We need the upper half of a two-piece comb that closes the mouth of a bus duct's earthed casing. It goes in from above, once four insulated bars lie in the lower half.

Take x from the duct's middle, y from the comb's mid-plane and z from the casing floor.

- Lower comb: 76 mm wide, top at z 43.
- Bars: 6.8 mm wide over their sleeves, at x ±8 and ±24, tops at z 53.9.
- Casing walls: inner faces at x ±40, 1.5 mm thick. Each has a notch 10.4 mm long, centred on y 0, with its floor at z 68.55.
- Face panel: fitted afterwards, flat underside at z 71.05.

Other supports take the short-circuit forces and leave the bars 0.15 mm of play to each side and 0.5 mm upward, so this part must give them more. It works indoors at 600 V; the bars may reach 95 °C, an estimate still to be tested. We build 2,000 ducts a year with one each.

Closing the gap above the bars takes an insulator that can be dropped over them, so the slots open downward. PBT with 30% glass, flame-retardant, suits the 600 V and the heat, and injection moulding forms plate and comb in one piece.

The plate is 86 x 10 x 2.5 mm. It spans both walls, sits in their notches with 0.2 mm of play at each side, and fills the 2.5 mm between notch and face panel. The panel therefore traps it and no screw is needed.

From the plate a comb 3.5 mm thick hangs down 25.35 mm. It ends 0.2 mm above the lower comb, so the cap seats on the casing and not on its neighbour. Slots 10.7 mm deep would reach just to the tops of the sleeves. That would leave nothing for the bars' 0.5 mm of upward play, and a bar slightly too high would lift the cap out of its notches and against the face panel. The slots are therefore 11.4 mm deep, which leaves 0.7 mm above the sleeves; beyond that the comb is solid and shuts the mouth. At 7.6 mm they leave 0.4 mm beside each sleeve, which keeps the cap out of the bars' sideways movement. Walls draft by 1°, the slots by 0.6°.

CAD program (CadQuery, mm):

```python
"""Spacer cap. The upper comb, lying on its back: z = 0 is the plate's upper face, 71.05 above the casing floor, and z runs down from it."""

from math import cos, radians, sin, tan
import cadquery as cq

SHEET = 1.5
BEND_R = 1.5
BEND_MID = BEND_R + SHEET / 2
HEIGHT = 82
FOOT_Z = 8  # underside of the duct's side rails
TOP_Z = FOOT_Z + HEIGHT
BAR_T, BAR_H, BAR_R = 6, 40, 1
PITCH = 16
BAR_XS = [(pole - 1.5) * PITCH for pole in range(4)]  # L1, L2, L3, N
BAR_Z = FOOT_Z + 38
BAR_TOP = BAR_Z + BAR_H / 2
FILM = 0.4  # two layers of polyester
FACE_Z = TOP_Z - SHEET  # top of the face panel
FLOOR_Z = FOOT_Z + 2 * SHEET  # top of the bottom panel
RAMP_L = 24.5
RAMP_ANGLE = 8
RAMP_DROP = RAMP_L * sin(radians(RAMP_ANGLE)) + 2 * BEND_MID * (1 - cos(radians(RAMP_ANGLE)))
CASING_FLOOR = FLOOR_Z + SHEET
DRAFT = 1
FINE_DRAFT = 0.6
WALL = 2.5
ROOT_R = 1.2
COMB_W, COMB_T = 76, 3.5
COMB_SLOT = BAR_T + 2 * FILM + 0.8  # in the lower comb and this one, wide enough that no fault force reaches them
SLEEVE_TOP = BAR_TOP + FILM
FIN_H = 43
CAP_L, CAP_W = 10, 86
CAP_TOP = FACE_Z - SHEET - RAMP_DROP
CAP_PLAY = 0.2
SLOT_ROOM = 0.7  # above the sleeves, as the bars can rise by 0.5


def bar_slots(floor, mouth):
    """The four drafted slots that take the sleeved bars, in x and z."""
    narrow = COMB_SLOT / 2
    wide = narrow + abs(mouth - floor) * tan(radians(FINE_DRAFT))
    slots = cq.Workplane("XZ", origin=(0, COMB_T, 0))
    for x in BAR_XS:
        slots = slots.polyline(
            [(x - narrow, floor), (x + narrow, floor), (x + wide, mouth), (x - wide, mouth)]
        ).close()
    return slots.extrude(2 * COMB_T).edges("|Y and <Z").fillet(BAR_R)


height = CAP_TOP - CASING_FLOOR - FIN_H - CAP_PLAY
comb = cq.Workplane("XY").rect(COMB_W, COMB_T).extrude(height, taper=DRAFT)
cap = (
    cq.Workplane("XY")
    .rect(CAP_W, CAP_L)
    .extrude(WALL, taper=DRAFT)
    .union(comb)
    # the root of the comb
    .edges(
        cq.selectors.BoxSelector(
            (-COMB_W / 2, -COMB_T / 2, WALL - 0.1), (COMB_W / 2, COMB_T / 2, WALL + 0.1)
        )
    )
    .fillet(ROOT_R)
    .cut(bar_slots(CAP_TOP - SLEEVE_TOP - SLOT_ROOM, height))
)

result = cap
```
